- Holds a tool plate on the end of a robot's lifting and turning shaft. It must come off and go back at the same angle.
- Datum: the tool plate's top face and the shaft's axis. The shaft is 20 mm across with a 14 mm bore that stays open, and ends 8 mm above the plate.
- A flat on the shaft, 9 mm from its axis, runs from 18 to 28 mm above the plate and faces 216°.
- The plate has a 24 mm centre hole, four M4 threads on a 49 mm circle at 45°, 135°, 225° and 315°, and a 4 mm dowel standing 4 mm up at 90°, 24.5 mm out.
- A stop collar on the shaft begins 46 mm above the plate.
- Load: 6 kg of tool and 9 N m of turning torque.
- 1,000 a year.

Grip comes first. The hub, 38 mm across, holds 36 mm of the shaft and is slit on one side, with two M4 screws across the slit. At 3 N m each screw pulls about 3.7 kN, so friction holds at least 2 x 3,700 x 0.12 x 0.02 = 18 N m, twice the torque. A second slit, across the first and just above the flange, frees the jaws so that they close without bending the flange.

The angle is set by an M4 set screw on the shaft's flat, 23 mm up. Below, a 3 mm spigot centres the clamp in the plate. The dowel meets a slot 4.02 wide and 1 mm longer, pointing to the axis, so it fixes only the angle and does not fight the spigot.

All main faces are round, so the piece is turned from 6061 bar, and slits and holes are milled. It is 44 mm high, 2 mm short of the collar. The 14 mm bore goes right through.

The part in CadQuery (millimetres):

```python
"""Tool clamp."""

import math
import cadquery as cq

J1_POSE, J2_POSE = -41, -103
LEAD_IN = 0.5
CLEAR = {3: 3.4, 4: 4.5, 5: 5.5, 6: 6.6, 8: 9, 10: 10.5}
FIT = 0.02
DOWEL_TRAVEL = 1  # a dowel that only clocks a piece meets a slot, which is this much longer than wide

QUILL_D = 20
QUILL_BORE = 14
QUILL_FLAT_Z = (10, 20)
SLIT = 1.6
PINCH_X = 14.7
PINCH_SEAT = 4
PINCH_SINK = 8
CLAMP_D = 38
CLAMP_H = 44
CLAMP_FLANGE_D = 60
CLAMP_FLANGE_T = 8
CLAMP_PINCH_Z, CLAMP_BOLT_PCD, CLAMP_CROSS_Z = (20, 35), 49, 9  # a cross slit frees the jaws from the flange
CLAMP_SET_ANGLE, CLAMP_SET_Z = J1_POSE + J2_POSE, CLAMP_FLANGE_T + sum(QUILL_FLAT_Z) / 2  # a set screw on the quill's flat
CLAMP_SPIGOT, CLAMP_SPIGOT_H, CLAMP_PIN = 24, 3, (0, 24.5)
PIN = 4

# flange, hub and spigot, with lead-ins
body = (
    cq.Workplane("XY")
    .circle(CLAMP_FLANGE_D / 2)
    .extrude(CLAMP_FLANGE_T)
    .faces(">Z")
    .edges()
    .chamfer(LEAD_IN)
    .faces(">Z")
    .workplane()
    .circle(CLAMP_D / 2)
    .extrude(CLAMP_H - CLAMP_FLANGE_T)
    .faces(">Z")
    .workplane()
    .hole(QUILL_D, CLAMP_H - CLAMP_FLANGE_T)
    .faces(">Z")
    .edges()
    .chamfer(LEAD_IN)
    .faces("<Z")
    .workplane()
    .circle((CLAMP_SPIGOT - FIT) / 2)
    .extrude(CLAMP_SPIGOT_H)
    .faces("<Z")
    .edges()
    .chamfer(LEAD_IN)
    .faces("<Z")
    .workplane()
    .hole(QUILL_BORE)
)

# A slit toward +x, and the holes of the screws that draw it shut from +y.
slit = cq.Workplane("XY").box(CLAMP_FLANGE_D, SLIT, 2 * CLAMP_H, centered=(False, True, True))
places = [(PINCH_X, z) for z in CLAMP_PINCH_Z]
sinks = (
    cq.Workplane("XZ", origin=(0, PINCH_SEAT, 0))
    .pushPoints(places)
    .circle(PINCH_SINK / 2)
    .extrude(PINCH_SEAT - CLAMP_D)
)
clearances = cq.Workplane("XZ").pushPoints(places).circle(CLEAR[4] / 2).extrude(-PINCH_SEAT)
threads = cq.Workplane("XZ").pushPoints(places).circle(4 / 2).extrude(CLAMP_D)
body = body.cut(slit).cut(sinks).cut(clearances).cut(threads)

cross_slit = (
    cq.Workplane("XY", origin=(0, 0, CLAMP_CROSS_Z))
    .box(CLAMP_D, 2 * CLAMP_D, SLIT, centered=(False, True, False))
)
body = body.cut(cross_slit)

# z points out of the quill's side that has the flat
set_angle = math.radians(CLAMP_SET_ANGLE)
CLAMP_SET = cq.Plane(
    origin=(0, 0, CLAMP_SET_Z),
    xDir=(-math.sin(set_angle), math.cos(set_angle), 0),
    normal=(math.cos(set_angle), math.sin(set_angle), 0),
)
body = body.cut(cq.Workplane(CLAMP_SET).circle(4 / 2).extrude(CLAMP_D))

bolts = (
    cq.Workplane("XY")
    .polarArray(CLAMP_BOLT_PCD / 2, 45, 360, 4)
    .circle(CLEAR[4] / 2)
    .extrude(CLAMP_FLANGE_T)
)

# the dowel's slot points to the spigot that locates the piece
dowel_slot = (
    cq.Workplane("XY")
    .center(*CLAMP_PIN)
    .slot2D(PIN + FIT + DOWEL_TRAVEL, PIN + FIT, 90)
    .extrude(CLAMP_FLANGE_T)
)

result = body.cut(bolts).cut(dowel_slot)
```
